This piece stands inside the end of a sheet-metal reel tray and connects it to the bracket it hangs from. Measure inward from the tray's end, up from its underside and sideways from its centreline.

- The tray is a low roof of 1.5 mm sheet: side walls with inner faces at ±77.5 mm, slopes of 22 degrees starting 17 mm up, and a round crown whose underside is 43 mm up. Lips 1.5 mm thick run inward along the bottom of both walls.
- Two M4 screws come up through the lips, 8 mm in and at ±71 mm.
- Two M4 screws come through the bracket from outside, 12 mm up and at ±22.5 mm.
- No spanner reaches inside, so the threads belong to this part.
- A reel hangs through a slot that begins 15.6 mm in. Keep clear of it.
- Load 50 N; plated finish to match the tray, conducting.
- 2,400 per year.

Screws arrive from two directions, from below and from outside, so the part is an angle: an upright gable and a foot folded inward. It is 1.5 mm S235, laser cut, folded once and zinc plated like the tray.

Sheet this thin holds only about two turns of an M4 thread, so each screw gets a clinch nut in a 5.4 mm hole. These holes are drilled after folding, which keeps both pairs true to the finished faces.

The foot rests on the tray's lips and ends 15 mm in, 0.6 mm short of the reel's slot. Its holes are 8 mm in and at ±71 mm, 7 mm from the foot's inner edge and 5 mm from its sides. Those 5 mm are less than catalogues usually ask for an M4 clinch nut, so a pressing trial must show that the edge doesn't bulge. The bracket's holes, 12 mm up, are well above the fold.

The gable is 152 mm wide, 1.5 mm clear of each wall. It follows the roof's slopes about 0.6 mm below the sheet, with a 60 mm radius at the top, so it closes the tray's end without jamming.

CAD program (OpenSCAD, mm):

```openscad
// Rack end.

$fn = 96;

THIN = 1.5;
SIDES = [-1, 1];
ARM_HOLE_Y = 22.5;
ARM_HOLE_DROPS = [227, 242, 257];  // three heights for the rack; it hangs at the middle one
RACK_DROP = 254;
RACK_W = 158;
RACK_EAVE = 17;
RACK_SLOPE = 22;
CROWN_R = 60;
RACK_MID = (RACK_W - THIN) / 2;
RACK_APEX = RACK_EAVE + RACK_MID * tan(RACK_SLOPE);
END_FOOT = 15;  // ends short of the outer slot, through which a reel hangs below the rack
// the hole of an M4 clinch nut, 5 or more from each edge
CORNER_IN = 8;
END_GAP = 1.5;
CLINCH_D = 5.4;
CORNER_Y = RACK_W / 2 - CORNER_IN;
END_W = RACK_W - 4 * THIN;
END_HOLE_Z = RACK_DROP - ARM_HOLE_DROPS[1];
END_EAVE = RACK_APEX - END_GAP - END_W / 2 * tan(RACK_SLOPE);
eps = 0.01;

// Section of the bent sheet: an upright and a foot, with an inside radius of t.
module bent(t) {
    module inside(r)
        offset(r = r) translate([2 * t, 3 * t]) square(RACK_APEX);

    intersection() {
        square([END_FOOT, RACK_APEX]);
        difference() {
            inside(2 * t);
            inside(t);
        }
    }
}

// Follows the inside of the rack, down to the height foot.
module gable(foot) {
    crown_z = RACK_APEX - END_GAP - CROWN_R / cos(RACK_SLOPE);
    polygon(concat(
        [[-END_W / 2, foot], [END_W / 2, foot], [END_W / 2, END_EAVE]],
        [for (a = [RACK_SLOPE:-1:-RACK_SLOPE]) [CROWN_R * sin(a), crown_z + CROWN_R * cos(a)]],
        [[-END_W / 2, END_EAVE]]
    ));
}

module end() {
    difference() {
        intersection() {
            rotate([90, 0, 0])
                linear_extrude(RACK_W, center = true)
                    bent(THIN);
            translate([-eps, 0, 0])
                rotate([90, 0, 90])
                    linear_extrude(END_FOOT + 2 * eps)
                        difference() {
                            gable(0);
                            for (i = SIDES)
                                translate([i * ARM_HOLE_Y, END_HOLE_Z])
                                    circle(d = CLINCH_D);
                        }
        }
        for (i = SIDES)
            translate([CORNER_IN, i * CORNER_Y, 0])
                cylinder(d = CLINCH_D, h = 4 * THIN);
    }
}

end();
```
